The star tracker on our satellite is blinded if sunlight reaches its lens. Please design the baffle in front of it.

Datum is the tracker's front face, with a 50 mm lens opening in its middle. A 3 mm shade plate with a 60 mm hole lies on that face, and the baffle sits on the plate. Four M4 screws on radius 44, at 45 degrees to the tracker's sides, hold both.

Stars must be seen freely up to 13 degrees off the axis. No direct sunlight may touch the lens when the Sun stands 30 degrees or more off it. The satellite's blanket runs parallel to the axis, 93.5 mm away. Launch shakes the baffle at 15 g. One is needed a year.

Two angles shape the piece. The 13 degree view needs a mouth of at least 25 + 229 x tan 13° = 78 mm radius at the length chosen. The Sun limit needs depth: from the far rim to the lens's near edge, the steepest ray makes arctan((85 + 25) / 229) = 26 degrees, inside the 30 allowed.

So the baffle is a cone 225 mm long, widening from 58 to 86 mm radius. Its outside stays about 7 mm clear of the blanket.

A thin round cone suits spinning: one former, no seam, and a taper of 7 degrees that lets it come off. The sheet is 5052-O, 1.21 mm thick. It must be bought soft: a disc of about 380 mm goes down to a foot of 116 mm, and H32 would split on the way. The spinner anneals it between passes where it hardens too far. The foot turns inward with a 4 mm bend to a 60 mm hole, as wide as the plate's, and holds the four screw holes inside the cone. The edges are brushed and the piece is painted: the outside in the satellite's gold, the inside in matt black down to the edge of the hole. The black is one made for vacuum, which gives off little vapour, as the lens lies close behind it. With the Sun 30 degrees off the axis, its light falls on the inner wall, which the lens sees, and gold paint would throw it on to the lens.

CAD program (build123d, mm):

```python
"""Tracker baffle. Z runs out along the tracker's axis; Z = 0 is the middle of the foot's sheet, 3.6 mm in front of the tracker's face."""

import math
from functools import cache
from build123d import *

BAFFLE_R = (58, 86)
BAFFLE_H = 225
BAFFLE_T = 1.21
BAFFLE_BOLT_R = 44
CLEARANCE = {3: 3.4, 4: 4.5, 5: 5.5, 6: 6.6, 8: 9}
UP = (Align.CENTER, Align.CENTER, Align.MIN)
FLIP, CUT = Rot(180, 0, 0), Mode.SUBTRACT


def polar(r, angle):
    return r * math.cos(math.radians(angle)), r * math.sin(math.radians(angle))


def circle_of(r, count, start=0):
    return [polar(r, start + 360 * k / count) for k in range(count)]


def on(frame, spots, z=0, down=False):
    """A place for each spot at the height z of a frame, looking up or down."""
    return [frame * Pos(x, y, z) * (FLIP if down else Pos()) for x, y in spots]


def at_height(spots, z, down=False):
    return Locations(*on(Pos(), spots, z, down))


def boss(d, z0, z1, mode=Mode.ADD):
    with Locations((0, 0, z0)):
        Cylinder(d / 2, z1 - z0, align=UP, mode=mode)


def drilled(d, depth):
    boss(d, -depth, 0, CUT)


def bent_line(points):
    """A line through (x, y) and (x, y, radius) corners."""
    with BuildLine() as line:
        last = Vector(points[0][:2])
        for before, corner, after in zip(points, points[1:], points[2:]):
            tip = Vector(corner[:2])
            a, b = ((Vector(p[:2]) - tip).normalized() for p in (before, after))
            reach = corner[2] / math.tan(math.radians(a.get_angle(b) / 2))
            Line(last, tip + a * reach)
            last = tip + b * reach
            TangentArc(tip + a * reach, last, tangent=-a)
        Line(last, points[-1][:2])
    return line.wire()


def strip(points, t, plane=Plane.XY):
    """The section of a bent sheet, from its middle line."""
    middle = bent_line(points)
    with BuildSketch(plane) as section:
        trace(middle.edges(), t)
    return section.sketch


BAFFLE_BOLTS = circle_of(BAFFLE_BOLT_R, 4, 45)
BAFFLE_MANDREL = [(30, 0), (BAFFLE_R[0], 0, 4), (BAFFLE_R[1], BAFFLE_H)]


@cache
def make_tracker_baffle():  # matt black inside, where the Sun lights the wall in the lens's view; gold outside
    with BuildPart() as baffle:
        revolve(strip(BAFFLE_MANDREL, BAFFLE_T, Plane.XZ), Axis.Z)
        with at_height(BAFFLE_BOLTS, BAFFLE_T):
            drilled(CLEARANCE[4], 2 * BAFFLE_T)
    return baffle.part


result = make_tracker_baffle()
```
